- Lifts a 46 g quadcopter together with three others; this one turns clockwise seen from the intake.
- Datum: the duct's rim plane and axis, z up toward the intake.
- Shaft: 0.8 diameter, tip at z = −0.1. The motor's cap ends at z = −4.5.
- Duct bore radius 21.8. A guard's hoop narrows it to 20.8 from the rim down to z = −2.5.
- Guard above: underside z = 4.6 near the middle.
- Struts below: tops at z = −5.3 at radius 9, −4.4 at 18 and −3.7 at 20.
- Duty: 32,000 rpm, 0.9 mN·m, 18 g of thrust wanted.
- The owner pulls it off and presses on a new one by hand.
- Two per toy, so 200,000 a year.

Polypropylene bends in a knock rather than snapping, and it moulds in quantity, so the propeller is one injection moulding.

A 40 mm diameter leaves about 0.7 mm to the guard's hoop. Two wide blades fill the disc: their width in plan grows to 10.9 mm at radius 14.4 and falls off toward the tip. The blade angle drops from 30° near the hub to 11° at the tip, because the outer blade moves faster. The blades are 0.75 thick, slightly cambered, and clear the struts by about 0.8 mm at the closest.

At 32,000 rpm a blade of 0.1 g centred 12 mm out pulls with 0.0001 x 0.012 x 3,350² = 13 N. Over some 2.8 mm² where it leaves the hub that is under 5 MPa.

The hub is 3.6 across. Its 0.75 bore grips the 0.8 shaft over nearly 4 mm, with a lead-in at the mouth. The grip still needs a pull test.

CAD program (build123d, mm):

```python
"""Propeller CW."""

from math import cos, radians, tan
from build123d import *

WALL = 1.0
DRAFT = 0.8
CAP_TOP = -4.5
MOTOR_TOP = CAP_TOP - WALL
SHAFT_L = 5.4
HUB_R, HUB_BOTTOM, HUB_TOP, HUB_BORE = 1.8, -4.2, 2, 0.75
PROP_Z, PROP_T, PROP_CAMBER = -2, 0.75, 0.05
PROP_ROWS = [(0.9, 1.2, -1.2, 34), (3.6, 2.4, -2.3, 30), (6.3, 3.6, -3.4, 23), (9, 4.6, -4.4, 18), (11.7, 5.3, -5.1, 15),
             (14.4, 5.5, -5.4, 13), (16.6, 5.1, -5.2, 12), (18.3, 4.1, -4.5, 11.5), (19.4, 2.7, -3.3, 11), (20, 1.1, -1.8, 11)]


def lean(height, angle=DRAFT):
    return height * tan(radians(angle))


def turned(profile, arc=(0, 360)):
    """An (r, z) outline revolved about z."""
    with BuildPart() as part:
        with BuildSketch(Plane.XZ.rotated((0, 0, arc[0]))):
            Polygon(*profile, align=None)
        revolve(axis=Axis.Z, revolution_arc=arc[1] - arc[0])
    return part.part


def blade_line(row, hand, lift=0.0, beyond=0.0):
    """Trailing edge, middle and leading edge of a blade's camber line; hand 1 turns anticlockwise seen from the intake."""
    r, lead, trail, angle = row
    middle, half = (lead + trail) / 2, (lead - trail) / 2
    return [Vector(r, hand * (middle + k * (half + beyond)), PROP_Z + lift + k * lean(half + beyond, angle) + PROP_CAMBER * 2 * half * (1 - (k * (1 + beyond / half)) ** 2))
            for k in (-1, 0, 1)]


hand = -1

sections = []
for row in PROP_ROWS:
    half = PROP_T / 2 / cos(radians(row[3]))
    back, face = blade_line(row, hand, half), blade_line(row, hand, -half)
    sections.append(Face(Wire([Edge.make_three_point_arc(*back), Edge.make_line(back[2], face[2]), Edge.make_three_point_arc(*face[::-1]), Edge.make_line(face[0], back[0])])))
with BuildPart() as blade:
    loft(sections)
with BuildPart() as part:
    with BuildSketch(Plane.XZ):
        with BuildLine():
            Polyline((0, HUB_TOP), (0, HUB_BOTTOM), (HUB_R, HUB_BOTTOM), (HUB_R, PROP_Z), (HUB_R - 0.05, HUB_TOP - HUB_R))
            TangentArc((HUB_R - 0.05, HUB_TOP - HUB_R), (0, HUB_TOP), tangent=(-0.02, 1))
        make_face()
    revolve(axis=Axis.Z)
    with PolarLocations(0, 2):
        add(blade.part)
    bore, end = HUB_BORE / 2, MOTOR_TOP + SHAFT_L
    add(turned([(0, HUB_BOTTOM), (bore + 0.25, HUB_BOTTOM), (bore, HUB_BOTTOM + 0.3), (bore, end), (0, end)]), mode=Mode.SUBTRACT)

result = part.part
```
